Four of these posts join the lower and upper rails of the frame that carries a robot arm inside a cabinet. Measured from the top of the cabinet's floor, the lower rail's upper face is at 30 mm and the upper rail's underside at 141 mm; both rails are mild steel, 30 mm wide, and cross at right angles over each post. Each post is pushed with about 350 N when the arm leans out, and pulled with about 100 N when the cabinet is hoisted by its deck; the frame stays indoors, and 200 posts a year are needed.

The rails leave 141 − 30 = 111 mm, and that is the length. The force is small: 350 N on the 214 mm² of a 30 x 30 x 2 mm square tube is under 2 MPa. Joining and stock decide the section instead.

A tube as wide as the rails lies flush with them on both crossing directions, so the fitter can set it by its faces and weld all round. Thinner wall would carry the load but burns through more easily under MAG welding. A solid bar would add weight for nothing.

Two square saw cuts make the part. It has no holes and needs no machining, because the frame's threads are made elsewhere.

The part in build123d (millimetres):

```python
"""Upright, drawn lying down: its length runs along x, centred on x = 0, and one side lies on z = 0.

The heights below count from the ground; FLOOR_TOP is the top of the cabinet's floor."""

from build123d import *

COVER_TOP = 345
HARD_POINT_H = 5
DECK_Z = 523
FLOOR_Z, FLOOR_T = COVER_TOP + HARD_POINT_H, 2
FLOOR_TOP = FLOOR_Z + FLOOR_T
RAIL = 30
RAIL_WALL = 2
CUT = Mode.SUBTRACT
length = DECK_Z - FLOOR_TOP - 2 * RAIL

with BuildPart() as part:
    with BuildSketch(Plane.YZ):
        with Locations((0, RAIL / 2)):
            RectangleRounded(RAIL, RAIL, 2 * RAIL_WALL)
            RectangleRounded(RAIL - 2 * RAIL_WALL, RAIL - 2 * RAIL_WALL, RAIL_WALL, mode=CUT)
    extrude(amount=length / 2, both=True)

result = part.part
```
